An air brake on a rotary table's spindle pinches a thin steel disc against a fixed cover, and this ring does the pushing; each table has three such brakes, so 900 rings are needed a year. It slides in an iron cylinder with walls of 150 and 92 mm diameter whose floor lies 12 mm behind the casting's face, while the disc, 149 mm across, turns 0.5 mm in front of that face and must run free by 0.15 mm when the air is off. A 0.8 mm spring disc, 137 mm across, is fixed to the cylinder's hub 3 mm behind the face; dished by 0.4 mm, it has to draw the ring back and keep it from turning, through twelve M3 screws on a 129.5 mm circle; air is at 6.9 bar, the stroke is 0.3 mm, and a little oil may reach the brake.

The ring must seal on two diameters, press only near the disc's edge and come back after a stroke of 0.3 mm. Bronze slides on the iron walls without seizing. I turn it from tube, with both O-ring grooves in one chucking so that they share an axis.

Air pushes on 11,020 mm² with 0.69 MPa, or 7.6 kN. A raised rim from 139 mm outward carries most of this to the disc at about 72 mm radius, where friction has the longest lever.

Each groove leaves 2.2 mm for a 2.5 mm O-ring, a squeeze of 12%. The ring itself has 0.1 mm of play at each wall.

The back touches the cylinder's floor only inside 104 mm. The rest is relieved by 0.5 mm, so that air gets under it at once.

In front, a land 2.6 mm behind the casting's face takes the spring's screws. Inside 122 mm the ring is 1 mm lower and clears the spring at full stroke.

The model, in OpenSCAD:

```openscad
// Brake piston.

$fn = 96;

HUB_D = 92;
HUB_Z = 3;
PISTON_D = 150;
RIM_D = 139;
CYLINDER_Z = 12;
DISC_Z = -0.5;
STROKE = 0.3;
PRELOAD = 0.4;

TAPS_D = 129.5;
TAPS = 12;
TAP_D = 3;
TAP_PITCH = 0.5;
TAP_THREAD = 5.8;
TAP_DEPTH = 6.9;

PISTON_GROOVE = [6, 3.15, 2.2];    // start, width, depth: 12% squeeze, for moving air seals

eps = 0.01;


// The (r, z) half section of the piston, with its seal grooves.
module profile() {
    start = DISC_Z + STROKE / 2;
    z = PISTON_GROOVE[0];
    width = PISTON_GROOVE[1];
    depth = PISTON_GROOVE[2];

    difference() {
        polygon([
            // outside
            [PISTON_D / 2 - 0.1, start],
            [PISTON_D / 2 - 0.1, CYLINDER_Z - 0.5],
            [104 / 2, CYLINDER_Z - 0.5],
            [104 / 2, CYLINDER_Z],
            // inside
            [HUB_D / 2 + 0.1, CYLINDER_Z],
            [HUB_D / 2 + 0.1, HUB_Z + 0.6],
            [122 / 2, HUB_Z + 0.6],
            [122 / 2, HUB_Z - PRELOAD],
            [RIM_D / 2, HUB_Z - PRELOAD],
            [RIM_D / 2, start]
        ]);
        translate([PISTON_D / 2 - depth, z])
            square([depth, width]);
        translate([0, z])
            square([HUB_D / 2 + depth, width]);
    }
}


// A tapped blind hole, going up from its mouth at z = 0.
module tap() {
    translate([0, 0, -eps]) {
        cylinder(d = TAP_D - TAP_PITCH, h = TAP_DEPTH + eps);
        cylinder(d = TAP_D, h = TAP_THREAD + eps);
    }
}


difference() {
    rotate_extrude($fn = 360)
        profile();
    for (i = [0 : TAPS - 1])
        rotate([0, 0, 360 * i / TAPS])
            translate([TAPS_D / 2, 0, HUB_Z - PRELOAD])
                tap();
}
```
